Base plate for a microscope's optics; it closes the body from below. Origin: optical axis, y forward.

The body is 112 wide, R56 round the origin in front, back at y -163 with R24 corners. Lenses 16 x 4 sit at x ±11. Four beams 12 wide pass at ±8, ±19; a fibre guide passes at y -144. Guide rods of 5 stand at x ±26.5.

M4 screws rise through it at ±48, -92; ±29, 39; ±36, -148; ±36, -114; -6, -65; 34, -65. Heads must not protrude.

Threads wanted:
- M4: ±38, -86; ±38, -51.5; ±12, 32
- M3: ±22.5, 20; ±17, -74; five on a 86 circle, at -30, 30, 90, 150 and 210 degrees

A swinging scope clamps on the front edge. Hung load 90 N; 450 yearly.

Nearly everything here is a hole square to one face, so I laser cut the plate from 5 mm 6061. That thickness holds a 4 mm lens on a 1 mm lip, gives an M4 thread seven turns, and sinks the M4 heads with metal left beneath.

The outline follows the body, and its front arc becomes the track for the scope's clamp.

Laser edges aren't good enough for glass. The two lens seats are therefore bored to 16 mm on a mill, down to a 14.5 mm opening, in one set-up that fixes their 22 mm spacing. Between them 6 mm of metal remains. The rods' 5 mm holes are reamed, since the moving lenses run on those rods.

The four beam openings are 12.5 mm, with 3.6 mm left between the two of a pair. The guide's hole is 20 mm, so the fibre can lean as it bends. Screw holes are drilled and tapped in a jig.

The part in CadQuery (millimetres):

```python
"""Optics plate. Here the optical axis stands at y 46, so y is 46 more than in the brief; the plate lies from z -48 to -43, z up."""

import cadquery as cq

CLEAR = {3: 3.4, 4: 4.5, 5: 5.5, 6: 6.6, 8: 9, 10: 11}


def grid(xs, ys):
    return [(x, y) for x in xs for y in ys]


BODY_HALF = 56
BODY_FLOOR = -43
APRON_Y = -117
APRON_R = 24
OPTIC_Y = 46
STEREO_BASE = 22
ZOOM_LENS_D = 16
OPTICS_T = 5
LOWER_TOP = BODY_FLOOR - OPTICS_T
PRISM, ASSISTANT_CHANNELS = 16, (27, 65)  # the y of each pair of beams
PICK_OFFS = grid((-PRISM / 2 - 0.05, PRISM / 2 + 0.05), ASSISTANT_CHANNELS)
PORT_D = 12.5
ZOOM_WALL_Y, ZOOM_RODS, LENS_STOP = (-23, -15), grid((-26.5, 26.5), [OPTIC_Y]), 14.5
ZOOM_LENS_Z = -47
ZOOM_SCREWS = grid((-12, 12), [78])
CHANNELS = grid((-STEREO_BASE / 2, STEREO_BASE / 2), [OPTIC_Y])
ZOOM_WALL_SCREWS = grid((-6, 34), [sum(ZOOM_WALL_Y) / 2])
BODY_SCREWS = grid((-48, 48), [-46]) + grid((-29, 29), [85])
BACK_SCREWS = grid((-36, 36), (-102, -68))
LOWER_SCREWS = grid((-38, 38), (-40, -5.5))
ILLUMINATOR_SCREWS = grid((-17, 17), [-28])
HOLDER_SCREWS = grid((-22.5, 22.5), [66])

# Seen from above: the front is a half circle round the optical axis.
plate = (
    cq.Workplane("XY", origin=(0, 0, LOWER_TOP))
    .moveTo(-BODY_HALF, APRON_Y)
    .lineTo(BODY_HALF, APRON_Y)
    .lineTo(BODY_HALF, OPTIC_Y)
    .threePointArc((0, OPTIC_Y + BODY_HALF), (-BODY_HALF, OPTIC_Y))
    .close()
    .extrude(OPTICS_T)
    .edges("|Z and <Y")
    .fillet(APRON_R)
)

# Lens seats, with a chamfer at the mouth of each bore
plate = (
    plate.faces(">Z")
    .workplane(origin=(0, 0, BODY_FLOOR))
    .pushPoints(CHANNELS)
    .cboreHole(LENS_STOP, ZOOM_LENS_D, BODY_FLOOR - ZOOM_LENS_Z)
    .faces(">Z")
    .edges(cq.selectors.RadiusNthSelector(0))
    .chamfer(0.4)
)

# Countersunk screws from below, where the workplane's y points backward
plate = (
    plate.faces("<Z")
    .workplane(origin=(0, 0, LOWER_TOP))
    .pushPoints([(x, -y) for x, y in ZOOM_WALL_SCREWS + BODY_SCREWS + BACK_SCREWS])
    .cskHole(CLEAR[4], 2 * 1.12 * 4, 90)
)

# Light ports, zoom rods and tapped holes
plate = (
    plate.faces(">Z")
    .workplane(origin=(0, 0, BODY_FLOOR))
    .pushPoints([(0, -98)])
    .hole(20)
    .pushPoints(PICK_OFFS)
    .hole(PORT_D)
    .pushPoints(ZOOM_RODS)
    .hole(5)
    .pushPoints(LOWER_SCREWS + ZOOM_SCREWS)
    .hole(4)
    .pushPoints(HOLDER_SCREWS + ILLUMINATOR_SCREWS)
    .hole(3)
    .center(0, OPTIC_Y)
    .polarArray(43, -30, 240, 5)
    .hole(3)
)

result = plate
```
